Eight shafts a year must carry the wheels of an underwater rover and join each to its gear. From the gear cup's mounting face, which has a 10 mm centring bore 3 mm deep and six M5 screws on a 19 mm circle, two bearings of 25 mm bore stand at 9 to 18 and 24 to 33 mm, closed by an M24 × 1 nut from 33 to 39 mm; a seal sleeve of 20 mm bore follows from 39.5 to 53.5 mm, and a hub with a 15 mm hexagonal bore from 54 to 66.5 mm, held by an axial M8 screw. A 3 mm angle-sensing rod is fixed in the gear end on the axis, and the wheel applies 27 N m and 220 N at 74.5 mm, plus 132 N sideways at 205 mm radius, with sea water outside the seals.

Bearings, nut, sleeve and hub slide on from the wheel's side, so the diameters step down outward: a 28 mm flange, 25 mm bearing seats, M24 × 1 thread, 20 mm sleeve seat and 15 mm hexagon. The outer end is in sea water, so the shaft is titanium. It is turned, with hexagon and bolt circle milled. The bearing seats are ground last, to 25.01 mm, for a light press.

The hexagon is the weakest section. As a 15 mm round less the 8 mm thread it sees 44 MPa of shear, and in a skid 132 × 205 + 220 × 20.5 N mm bends it with 104 MPa. The M8 screw pulls on the same section, and a usual 10 kN adds 79 MPa to the bending. Together that is about 198 MPa, 72% of grade 2's yield of 275 MPa.

The flange is 9 mm thick and the M5 threads are 8.3 mm deep, so they end before the bearing seat. Their 4.2 mm drilled holes run on under it, by 0.9 mm and the drill's point, and leave 0.9 mm of metal below its surface, enough for a light press. A 10 mm pilot, 3 mm long, centres the gear cup. In it a reamed hole of 3 mm H7 takes the rod over 6 mm, and retaining compound holds it, with an activator, since titanium hardly starts the cure. A press fit in a 2.97 mm hole is too tight: 0.03 mm on a 3 mm rod asks for over 500 MPa in the bore, far past yield, and the force can bend the rod on its way in. In the H7 hole an h6 rod of 80 mm can lean by up to 0.2 mm at its free end, so it is held true until the compound has set.

The part in CadQuery (millimetres):

```python
"""Output shaft. z runs outward along the axle; the gear cup's mounting face lies at z = 61."""

from math import cos, radians, tan
import cadquery as cq

HUB_S = 115
WHEEL_S = 127.5
CUP_S = 61
CUP_PILOT = 10
CUP_PCD = 19
CUP_SCREWS = 6
OUT_BEARING, OUT_BEARING_S = (25, 42, 9), (70, 85)
NUT_S = OUT_BEARING_S[1] + OUT_BEARING[2]
NUT_THREAD = 24
SLEEVE_S = 100.5
SHAFT_D = 20
SHAFT_HEX = 15
ANGLE_ROD = (3, 80)
MAGNET = (6, 2.5)
MAGNET_S = -18.5
ANGLE_ROD_S = MAGNET_S + MAGNET[1]
PITCH = {5: 0.8, 8: 1.25}
EDGE = 0.3


def bore(d, depth, thread=0, thread_depth=0):
    """A drilled hole; depth is that of its full diameter."""
    r, mouth = d / 2, (thread or d) / 2
    step = [(mouth, thread_depth), (r, thread_depth)] if thread else []
    side = [(0, -0.2), (mouth, -0.2), *step, (r, depth), (0, depth + r / tan(radians(59)))]
    return cq.Workplane("XZ").polyline(side).close().revolve(360, (0, 0), (0, 1))


def tapped(size, thread_depth):
    core = round((size - PITCH[size]) * 20 + 0.01) / 20
    return bore(core, thread_depth + max(1.5, 2 * PITCH[size]), size, thread_depth)


SHAFT_END = WHEEL_S - 0.5
pilot_r = (CUP_PILOT - 0.02) / 2
flange_r = 28 / 2
bearing_r = (OUT_BEARING[0] + 0.01) / 2
relief_r = (NUT_THREAD - 1.5) / 2
thread_r = NUT_THREAD / 2
hub_r = (SHAFT_D - 0.04) / 2
end_r = 17 / 2

OUTPUT_SHAFT = [
    (0, CUP_S - 3),
    (pilot_r - EDGE, CUP_S - 3), (pilot_r, CUP_S - 3 + EDGE),
    (pilot_r, CUP_S),
    (flange_r - EDGE, CUP_S), (flange_r, CUP_S + EDGE),
    (flange_r, OUT_BEARING_S[0] - EDGE), (flange_r - EDGE, OUT_BEARING_S[0]),
    (bearing_r, OUT_BEARING_S[0]),
    (bearing_r, NUT_S - 1 - EDGE), (bearing_r - EDGE, NUT_S - 1),
    (relief_r, NUT_S - 1),
    (relief_r, NUT_S + 1),
    (thread_r, NUT_S + 1),
    (thread_r, SLEEVE_S - 0.6), (thread_r - 0.6, SLEEVE_S),
    (hub_r, SLEEVE_S),
    (hub_r, HUB_S - EDGE), (hub_r - EDGE, HUB_S),
    (end_r, HUB_S),
    (end_r, SHAFT_END - 0.8), (end_r - 0.8, SHAFT_END),
    (0, SHAFT_END),
]

shaft = cq.Workplane("XZ").polyline(OUTPUT_SHAFT).close().revolve(360, (0, 0), (0, 1))

hexagon = (
    cq.Workplane("XY", origin=(0, 0, HUB_S))
    .circle(SHAFT_D)
    .polygon(6, (SHAFT_HEX - 0.04) / cos(radians(30)))
    .extrude(WHEEL_S - HUB_S)
)

end_screw = tapped(8, 14).rotate((0, 0, 0), (1, 0, 0), 180).translate((0, 0, SHAFT_END))

cup_screw = tapped(5, 8.3).val()
cup_screws = (
    cq.Workplane("XY", origin=(0, 0, CUP_S))
    .polarArray(CUP_PCD / 2, 0, 360, CUP_SCREWS)
    .eachpoint(lambda loc: cup_screw.moved(loc), True)
)

# H7; the rod is bonded in
rod_bore = bore(ANGLE_ROD[0], ANGLE_ROD_S + ANGLE_ROD[1] - (CUP_S - 3) + 0.5).translate((0, 0, CUP_S - 3))

result = shaft.cut(hexagon).cut(end_screw).cut(cup_screws).cut(rod_bore)
```
